- Hard inner part of a wrench's two-part grip; it ties a soft outer skin to the steel handle.
- Datum: distance down the handle's centre line from the jaw rails.
- Handle: 21 mm wide and 8.3 thick at 76 mm, 28 wide and 6.8 thick at 192 mm, with a 29 mm wide tail behind. Each face has a round-ended pocket, 14 mm wide, from 89 to 181 mm; 4.4 mm of steel is left between the two.
- Skin: added afterwards from 85 to 181 mm, its ends slanted 18°, 14.6 mm thick over both faces.
- The hanging hole's chamfer starts at 197 mm and must stay clear.
- Load: 400 N from the hand, across and along the handle.
- Oil, damp, and drops from 1 m.
- 200,000 a year, in a cheap tool.

The tail is wider than the handle in front of it, so a pushed-on sleeve would be loose. This core is injection moulded round the steel in polypropylene, which is cheap and stands oil. It fills the two pockets and can't slide along the handle.

Between its ends it is a sleeve with about 1.8 mm of wall over the faces, thinning to about 1 mm along the handle's edges, and 3.3 mm over the pockets, which leaves room for the skin. A collar at each end stops the skin from being pushed off lengthwise. The collars run from 76 to 192 mm, clear of the hanging hole, and the rear one swells to 38.5 mm wide and 15.8 mm thick as a stop for the hand.

A tapered island, 58 mm long, rises from each face to the skin's surface and keys it in the middle. The islands are about 5 mm thick where they lie over the pockets, so slight sink marks are possible.

The model, in CadQuery:

```python
"""Grip core."""

from math import atan2, cos, radians, sin, tan, tau
import cadquery as cq

DRAFT, EDGE_R = 5, 0.6
STEPS, STEP_R = [(18.2, 6.7), (76, 3.9), (215, 3.2)], 50
HEAD_ANGLE = 21
TAIL_X, TAIL_R, TANG_TAPER = 207.5, 14.5, 1.7
TANG_X0, TANG_X1 = 60, 205  # the straight length of the tang, past both ends of the core
KEY_XS, KEY_D, KEY_H, KEY_R, KEY_DRAFT = (96, 174), 14, 2.2, 1.5, 25  # a long pocket in each face keys the grip and lightens the tang
GRIP_SLANT, GRIP_FULLNESS, GRIP_EDGE, GRIP_DRAFT = 18, 4, 2.2, 2
FRONT_COLLAR = [(86, 14.5, 16.6, 7.5), (78, 14.5, 16.6, 7.5)]
REAR_COLLAR = [(180, 18.4, 18.4, 7.5), (185, 19.7, 18.7, 7.9), (190, 20, 18.5, 7.9)]
SLEEVE = [(82, 12.6, 13.6, 5.7), (184, 15.9, 16.2, 5.3)]  # the core under the skin
SKIN_X0, SKIN_X1, SKIN_H = 85, 181, 7.3
FINGER_SIDE, STRAIGHT_SIDE = (15.2, 19), (16.2, 18.2)  # at the skin's two ends
FINGER_X, FINGER_PITCH, FINGER_DEPTH = 107.5, 27, 2.2  # from the first crest between the finger grooves
ISLAND_ENDS = [(110.5, 5.7), (154, 8.8)]  # x, radius


def tang_edge(x, side):
    return x, side * (TAIL_R - (TAIL_X - x) * sin(radians(TANG_TAPER))) / cos(radians(TANG_TAPER))


def under(profile):
    """All that lies under a profile of heights, which runs square to the jaw rails, HEAD_ANGLE off the handle's centre line."""
    (y0, z0), (y1, z1), (y2, z2) = profile
    a, b = atan2(z1 - z0, y1 - y0), atan2(z2 - z1, y2 - y1)
    reach = STEP_R * tan(abs(b - a) / 2)  # from the corner to the ends of its arc
    return (
        cq.Workplane("YZ")
        .moveTo(y0, -1)
        .lineTo(y0, z0)
        .lineTo(y1 - reach * cos(a), z1 - reach * sin(a))
        .tangentArcPoint((y1 + reach * cos(b), z1 + reach * sin(b)), relative=False)
        .lineTo(y2, z2)
        .lineTo(y2, -1)
        .close()
        .extrude(120, both=True)
        .rotate((0, 0, 0), (0, 0, 1), HEAD_ANGLE - 90)
    )


def tang():
    """The forged tang inside the grip, with its X down the handle."""
    pocket = (
        cq.Workplane("XY", origin=(sum(KEY_XS) / 2, 0, KEY_H))
        .slot2D(KEY_XS[1] - KEY_XS[0] + KEY_D, KEY_D)
        .extrude(2, taper=-KEY_DRAFT)
        .faces("<Z")
        .edges()
        .fillet(KEY_R)
    )
    return (
        cq.Workplane("XY")
        .polyline([tang_edge(TANG_X0, -1), tang_edge(TANG_X1, -1), tang_edge(TANG_X1, 1), tang_edge(TANG_X0, 1)])
        .close()
        .extrude(8, taper=DRAFT)
        .intersect(under(STEPS))
        .edges()
        .filter(lambda e: e.Center().z > 3 and abs(e.Center().y) > 5)  # the long edges of the upper face
        .fillet(EDGE_R)
        .cut(pocket)
        .mirror("XY", union=True)
    )


def slanted(x, y):
    """The grip's ends and sections slant the same way as the head, but 18° to its 21°."""
    return x - y * tan(radians(GRIP_SLANT)), y


def grip_section(x, finger, straight, h):
    """A rectangle with crowned faces and full corners."""
    points = []
    for angle in map(radians, range(30, 390, 15)):
        r = (cos(angle) ** GRIP_FULLNESS + sin(angle) ** GRIP_FULLNESS) ** (-1 / GRIP_FULLNESS)
        points.append(cq.Vector(*slanted(x, (straight - finger) / 2 + (straight + finger) / 2 * r * cos(angle)), h * r * sin(angle)))
    edge = cq.Edge.makeSpline(points, periodic=True, parameters=[float(i) for i in range(len(points) + 1)])
    return cq.Wire.assembleEdges([edge])


def grip_loft(rows):
    return cq.Workplane(obj=cq.Solid.makeLoft([grip_section(*row) for row in rows]))


def across_grip(x0, x1, taper):
    """All between two slanted ends."""
    return (
        cq.Workplane("XY")
        .polyline([slanted(x0, -30), slanted(x1, -30), slanted(x1, 30), slanted(x0, 30)])
        .close()
        .extrude(12, both=True, taper=taper)
    )


def skin_row(x):
    share = (x - SKIN_X0) / (SKIN_X1 - SKIN_X0)
    finger, straight = (a + (b - a) * share for a, b in (FINGER_SIDE, STRAIGHT_SIDE))
    turn = tau * max((x - FINGER_X) / FINGER_PITCH, -0.5)
    return x, finger + FINGER_DEPTH / 2 * (cos(turn) + cos(2 * turn) / 6), straight, SKIN_H


def skin_body():
    """The outside of the grip between its collars."""
    return grip_loft([skin_row(x) for x in range(SKIN_X0 - 3, SKIN_X1 + 4, 3)])


def islands():
    (x0, r0), (x1, r1) = ISLAND_ENDS
    lean = cq.Vector(r0 - r1, ((x1 - x0) ** 2 - (r1 - r0) ** 2) ** 0.5).normalized()
    a, b = cq.Vector(x0, 0) + lean * r0, cq.Vector(x1, 0) + lean * r1
    return (
        cq.Workplane("XY", origin=(0, 0, 4))
        .moveTo(a.x, a.y)
        .threePointArc((x0 - r0, 0), (a.x, -a.y))
        .lineTo(b.x, -b.y)
        .threePointArc((x1 + r1, 0), (b.x, b.y))
        .close()
        .extrude(5, taper=GRIP_DRAFT)
        .mirror("XY", union=True)
    )


def collars():
    part = cq.Workplane("XY")
    for rows, way in ((FRONT_COLLAR, -1), (REAR_COLLAR, 1)):
        x, *sizes = rows[-1]
        rounding = [
            (x + way * GRIP_EDGE * sin(a), *[v - GRIP_EDGE * (1 - cos(a)) for v in sizes])
            for a in map(radians, (0, 25, 50, 75))
        ]
        part = part.add(grip_loft(rows).union(grip_loft(rounding)))
    return (
        part.combine()
        .intersect(across_grip(FRONT_COLLAR[-1][0] - GRIP_EDGE + 0.2, REAR_COLLAR[-1][0] + GRIP_EDGE - 0.2, GRIP_DRAFT))
        .cut(across_grip(SKIN_X0, SKIN_X1, -GRIP_DRAFT))
    )


def core_body():
    """The first shot's outside: two collars, the sleeve between them and an island on each face, which key the skin."""
    return collars().union(grip_loft(SLEEVE)).union(skin_body().intersect(islands()))


result = core_body().cut(tang())
```
